- Joins the pivot housing of a record player's arm to the headshell. 50,000 a year.
- Datum: the tilt axis. The tube runs straight out from it.
- Housing: socket of 6.41 mm bore, from 12 to 26 mm.
- Headshell: socket of 6.41 mm bore, from 130 to 140 mm.
- Both joints are glued.
- Three wires of 0.6 mm pass through.
- The stylus is 185 mm out. The arm has no counterweight, so this part's weight presses on the record: it may add at most 1.5 gf there.
- A snap hook grips it when parked, and fingers touch it. It is always in view.

Weight decides this part. Its middle lies 76 mm from the axis, so each gram adds 76 / 185 = 0.41 gf at the stylus, and 1.5 gf allows 3.7 g.

Drawn aluminium tube, 6063-T6, with a 0.4 mm wall weighs 2.6 g at the length needed and adds 1.1 gf. The same tube in steel would add 3.1 gf, and aluminium with a 0.8 mm wall 2.0 gf. Both are too much.

The outside is 6.35 mm, which leaves 0.06 mm in the sockets for glue. The bore of 5.55 mm passes the three wires easily. The length is 128 mm, from the bottom of one socket to the bottom of the other.

It is sawn square from stock and deburred inside and out at both ends, since a burr would jam in the sockets or cut the wires. There are no bends, holes or flattened ends, so the tube itself can be glued in at any turn. It does not line up the headshell with the housing: a jig must hold those two level with each other until the glue sets, or the stylus leans in the groove.

The model, in FreeCAD:

```python
"""Arm tube. z = 0 is its end in the housing, 12 mm from the tilt axis; z runs toward the headshell."""

import FreeCAD as App
import Part
from FreeCAD import Vector

TUBE_D = 6.35
TUBE_WALL = 0.4
TUBE_L = 128

outer = Part.makeCylinder(TUBE_D / 2, TUBE_L)
bore = Part.makeCylinder(TUBE_D / 2 - TUBE_WALL, TUBE_L)

result = outer.cut(bore)
Part.show(result)
```
